An intermediate gear in a sealed gear room runs on a pin fixed in one wall only, and the pin has to be fitted from outside, where there is sewage. From the wall's outer face inward, the wall is 12 mm thick with a 16 mm bore, opened to 19.5 mm for the first 2 mm, tapering from 17.4 to 16 mm over the next 1.2 mm as a lead-in, and covered by a flat guard; the gear, with a 10 mm bush, occupies 13 to 23 mm, and free room ends at 39 mm. Two neighbouring gears push it the same way with 0.9 kN each, and 120 pins are needed a year.

The pin is a short cantilever. The gear's middle lies 5.2 mm from the shoulder where the journal starts, so 1,800 x 5.2 / 98 = 96 MPa on the 10 mm section, about half the yield of 304. That allows stainless steel, which the wet head needs.

It is turned from bar with journal, shank and grooves in one chucking, so the gear runs true to the wall. The 15.96 mm shank carries an O-ring of 13.5 x 1.5 in the middle of the wall. A 19 mm head, 1.8 mm thick, sinks into the counterbore; the guard over it keeps the pin from backing out, and no thread is needed.

Inside, the shoulder stands 0.8 mm proud of the wall, so the gear rubs on the pin and not on the chassis. A groove near the tip takes an E-clip with a shim, which leaves the gear about 0.4 mm of end play.

The part in CadQuery (millimetres):

```python
"""Idler pin. It goes in from outside, under the side guard, and seals in the wall; the idler runs between its shoulder and a shim behind an E-clip.
Z points outward along the pin, and the wall's outer face lies at Z = 70."""

import cadquery as cq

HALF = 70
WALL = 12
TRAIN_X = (47, 57)
IDLER_SEAT_D, IDLER_HEAD_D, IDLER_HEAD_DEPTH = 16, 19, 2  # the idler pins' bore in the wall, and their sunk heads


def turned(d, z0, z1):
    """A cylinder about Z from z0 to z1."""
    return cq.Workplane("XY", origin=(0, 0, z0)).circle(d / 2).extrude(z1 - z0)


def groove(d, z, depth=1.2, width=2):
    """The ring that cuts a groove from z on into a pin of diameter d."""
    return cq.Workplane("XY", origin=(0, 0, z)).circle(d / 2 + 1).circle(d / 2 - depth).extrude(width)


CLIP_X, PIN_RING_X = TRAIN_X[0] - 2, HALF - WALL / 2

shank, shoulder, head = IDLER_SEAT_D - 0.04, TRAIN_X[1] + 0.2, HALF - IDLER_HEAD_DEPTH

result = (
    turned(10, CLIP_X - 2, shoulder).faces("<Z").edges().chamfer(0.5)
    .union(turned(shank, shoulder, head).faces("<Z").edges().chamfer(0.3))
    .union(turned(IDLER_HEAD_D, head, HALF - 0.2).faces(">Z").edges().chamfer(0.3))
    .cut(groove(10, CLIP_X - 0.05, depth=1, width=1.1))
    .cut(groove(shank, PIN_RING_X - 1, depth=1.18))
)
```
